Four clamps hold the plasma chamber down on its base plate. For cleaning, a technician loosens each one's M6 bolt and swings the clamp 90° aside; nothing may come off and get lost. That makes 80 a year.

Datum is the bolt's axis on top of the plate. The chamber's wall is 27 mm away and has a long groove, 7 mm deep, from 8 to 16 mm up. Two 3 mm pins stand 5 mm out of the plate as stops. With the clamp shut, one pin is 9 mm behind the bolt and 9.5 mm to the side. The other is 9.5 mm in front and 9 mm to the opposite side, for the open position.

A cylinder's rod nut passes overhead, as low as 23.2 mm, between 9 and 21 mm from the bolt toward the chamber. Before the vacuum takes hold, someone may pull up on the chamber's handle with 100 N. That puts up to about 100 N on a clamp.

As a lever, the clamp needs only its one bolt. A heel stands on the plate 8 to 15 mm behind the bolt, and a toe bears 5.5 mm deep in the chamber's groove. With these arms the toe gets 11.5/41.3, or 28%, of the bolt's pull, which is ample against 100 N.

It is milled from stainless 304 flat bar, with heel and toe cut in one set-up. Their heights, 0 and 8 mm, decide whether the clamp sits level. Bare stainless has no coating to wear off where it rubs.

The width is 16 mm, so that the heel's sides meet the stop pins exactly in the shut and open positions. The toe is 6 mm thick in an 8 mm groove and slides out freely once the bolt is loose. Corners of R5 keep its sweep to 32.7 mm from the bolt; the groove ends at 34.

Round the bolt the clamp is 24 mm high. From 7 mm in front of the bolt it steps down to 19 mm, which leaves 4 mm under the rod nut.

CAD program (CadQuery, mm):

```python
"""Swing clamp. Its heel stands on the base plate and its toe in the body's groove."""

import cadquery as cq

BODY = 250
CLAMP_X = 152
CLAMP_H = 24
CLAMP_HEEL = -8
CLAMP_LEDGE = 8
CLAMP_W, CLAMP_TOE, CLAMP_BROW = 16, 6, 22
CLAMP_RELIEF = (7, 5)  # from the bolt, deep: the cylinder's rod nut passes at least 4 over this step, however it is turned

toe = CLAMP_X - BODY / 2 + 5.5
profile = [
    (-15, 0),
    (CLAMP_HEEL, 0),
    (CLAMP_HEEL, CLAMP_LEDGE),
    (toe, CLAMP_LEDGE),
    (toe, CLAMP_LEDGE + CLAMP_TOE),
    (CLAMP_BROW, CLAMP_LEDGE + CLAMP_TOE),
    (CLAMP_BROW, CLAMP_H - CLAMP_RELIEF[1]),
    (CLAMP_RELIEF[0], CLAMP_H - CLAMP_RELIEF[1]),
    (CLAMP_RELIEF[0], CLAMP_H),
    (-15, CLAMP_H),
]

clamp = (
    cq.Workplane("XZ")
    .polyline(profile)
    .close()
    .extrude(CLAMP_W / 2, both=True)
    .faces("<X or >X")
    .edges("|Z")
    .fillet(5)
    .faces(">Z")
    .workplane(origin=(0, 0, 0))
    .hole(6.2)
)

result = clamp
```
